Three leads must pass under a moving coil and climb behind a steel motor plate to a socket on its top edge. This part keeps them away from the coil.

Datum: the plate's lower edge on its wall side; x toward the coil, z up, y rearward from the first lead.

- Plate: x = 0 to 5.5, z = 0 to 28; no holes from y = -7.5 to 3.3
- Leads: 2.4 mm at y = 0 and -2.5, 1.2 mm at y = -4.4; they come in at x = 23.5, z = -5.9
- Lead bend: at least 7 mm radius at the middle line
- Housing wall at x = -4, floor at z = -7.5
- Coil underside at z = -3, moving, from x = 8.5 on
- Room in y: -7.5 to 3.3
- The leads are laid in on the bench, before the motor enters the housing
- 200 a year, with no tooling

Between coil and floor there are 4.5 mm, and the leads take 2.4 mm. A closed tube would need a wall on both sides. An open trough needs only one: the housing closes its outer side, and the leads can simply be laid in.

The groove is 2.6 mm deep and 6.4 mm wide, for the three leads side by side. A 1 mm web lies between it and the coil, with 0.6 mm of air above. The outside stays 0.3 mm off the floor and 0.4 mm off the wall. The side walls are 1 mm thick.

At the corner the groove turns with a radius of 7.3 mm at the leads' middle. The inside of the part fits round the plate's lower edge, which gives two faces for glue. The leads are bedded in silicone.

An L-shaped trough with a curved floor suits powder printing in nylon: it needs no tool.

CAD program (FreeCAD, mm):

```python
"""Lead duct. A trough round the plate's lower edge: its web parts the leads from the coil, and the housing closes its open side.

The brief's datum lies at x = -15.5, y = 101, z = 10 here; the axes point the same way.
"""

import math

import FreeCAD as App
import Part
from FreeCAD import Vector

BACK_X = -15.5
MOTOR_H = 28
FIELD_T = 5.5
MOTOR_Z = 24
LEAD_D, LEAD_PITCH, LEAD_BEND = 2.4, 2.5, 7.3
PAIR_D, PAIR_PITCH = 1.2, 1.9  # the 1.2 mm lead lies in front of the second 2.4 mm one
LEAD_OFFSETS = (0, LEAD_PITCH, LEAD_PITCH + PAIR_PITCH)
DUCT_LEAD = (-17.8, 101, 4.1)  # the first lead rises at this x, and crosses at this y and z
DUCT_END, DUCT_WALL, DUCT_WEB, DUCT_PLAY = 8, 1, 1, 0.1
DUCT_GROOVE = (DUCT_LEAD[1] - LEAD_OFFSETS[2] - PAIR_D / 2 - DUCT_PLAY, DUCT_LEAD[1] + LEAD_D / 2 + DUCT_PLAY)
SOCKET_AT = (-15.4, 99.5, MOTOR_Z + MOTOR_H / 2)
Y = Vector(0, 1, 0)


def duct_section(offset, y):
    """The corner that lies within this distance outside the leads' middle line, seen from the front."""
    x, z = DUCT_LEAD[0] - offset, DUCT_LEAD[2] - offset
    r = LEAD_BEND + offset
    m = r * (1 - math.sqrt(0.5))
    start, end = Vector(x + r, y, z), Vector(x, y, z + r)
    sides = Part.makePolygon([start, Vector(DUCT_END, y, z), Vector(DUCT_END, y, SOCKET_AT[2]), Vector(x, y, SOCKET_AT[2]), end])
    bend = Part.Arc(end, Vector(x + m, y, z + m), start).toShape()
    return Part.Face(Part.Wire(sides.Edges + [bend]))


half, (y0, y1), low = LEAD_D / 2 + DUCT_PLAY, DUCT_GROOVE, MOTOR_Z - MOTOR_H / 2
web, inner = DUCT_LEAD[2] + half + DUCT_WEB, BACK_X + FIELD_T

front, width = y0 - DUCT_WALL, y1 - y0 + 2 * DUCT_WALL
points = [(BACK_X, SOCKET_AT[2]), (BACK_X, low), (inner, low), (inner + low - web, web), (DUCT_END, web), (DUCT_END, SOCKET_AT[2])]
room = Part.Face(Part.makePolygon([Vector(x, front, z) for x, z in points + points[:1]]))
duct = duct_section(half, front).extrude(Y * width).cut(room.extrude(Y * width))

groove = duct_section(half, y0).extrude(Y * (y1 - y0)).cut(duct_section(-half, y0).extrude(Y * (y1 - y0)))
duct = duct.cut(groove).removeSplitter()

result = duct
Part.show(result)
```
